Sixty times a year the shop needs the pin on which a carrier's front wheel steers. It passes through two ears, each 10 mm thick with a 16 mm hole, whose outer faces are 80.6 mm apart. Between them a steering knuckle turns on it by up to 31 degrees, in two 16 mm bronze bushes 22 mm long, their centres 38 mm apart. The wheel's load, up to 4.05 kN over a threshold, acts 77 mm to the side of the pin. The pin must not turn in the ears, or it would wear their holes; a block on the upper ear, 6 mm high, offers a flat face 10.7 mm from the pin's axis. It must come out for service and stand spray.

The load tilts the knuckle on the pin: 4.05 kN x 77 mm = 312 N m. The bushes press with 8.2 kN each and the ears hold with 4.4 kN, which bends the pin by about 72 N m. On 15.95 mm that is 181 MPa, so I turn it from 42CrMo4 and zinc plate it.

A 24 mm head rests on the upper ear. Two flats, 21 mm apart, are milled on it; one lies 0.2 mm from the block and stops the pin turning.

The lower end is threaded M12. The plain shank is 81.2 mm long, 0.6 more than the ears measure, so the nut tightens against the pin's own shoulder. It can't pull the ears together and pinch the knuckle. A groove at the shoulder gives the thread a clean end, and small chamfers help the pin through the bushes.

The part in CadQuery (millimetres):

```python
"""Kingpin."""

import cadquery as cq

PITCH = {3: 0.5, 4: 0.7, 5: 0.8, 6: 1, 8: 1.25, 10: 1.5, 12: 1.75, 16: 2}
BUSH_FLANGE = 2
END_PLAY = 0.6
KINGPIN_D = 16
KNUCKLE_H = 56
CLEVIS_T = 10
CLEVIS_H = KNUCKLE_H + 2 * (BUSH_FLANGE + CLEVIS_T) + END_PLAY


def relief(d, shoulder, way=1):
    """The groove in which a thread ends before its shoulder."""
    return (*sorted((shoulder, shoulder + way * (3 if d < 12 else 4))), round(d / 2 - 0.75 * PITCH[d], 1))


PIN_PLAY, PIN_LEAD, KINGPIN_HEAD, KINGPIN_FLATS, KINGPIN_GRIP = 0.05, 0.3, (24, 8), 21, CLEVIS_H + END_PLAY
KINGPIN_RELIEF = relief(12, -KINGPIN_GRIP, -1)


def make_kingpin():
    """Head on z = 0. The nut tightens on the shoulder; a flat of the head lies against the keeper, so the pin can't turn in the ears."""
    end = -KINGPIN_GRIP - 21
    thread_r, pin_r, head_r = 12 / 2, (KINGPIN_D - PIN_PLAY) / 2, KINGPIN_HEAD[0] / 2
    head_h = KINGPIN_HEAD[1]
    z0, z1, relief_r = KINGPIN_RELIEF
    pin = (
        cq.Workplane("XZ")
        .polyline([
            (0, end),
            (thread_r - PIN_LEAD, end),
            (thread_r, end + PIN_LEAD),
            (thread_r, z0),
            (relief_r, z0),
            (relief_r, z1),
            (pin_r - PIN_LEAD, z1),
            (pin_r, z1 + PIN_LEAD),
            (pin_r, 0),
            (head_r - PIN_LEAD, 0),
            (head_r, PIN_LEAD),
            (head_r, head_h - PIN_LEAD),
            (head_r - PIN_LEAD, head_h),
            (0, head_h),
        ])
        .close()
        .revolve(360, (0, 0), (0, 1))
    )
    flats = (
        cq.Workplane("XY")
        .pushPoints([(0, s * (KINGPIN_FLATS / 2 + 2)) for s in (-1, 1)])
        .rect(KINGPIN_HEAD[0], 4)
        .extrude(head_h)
    )
    return pin.cut(flats)


result = make_kingpin()
```
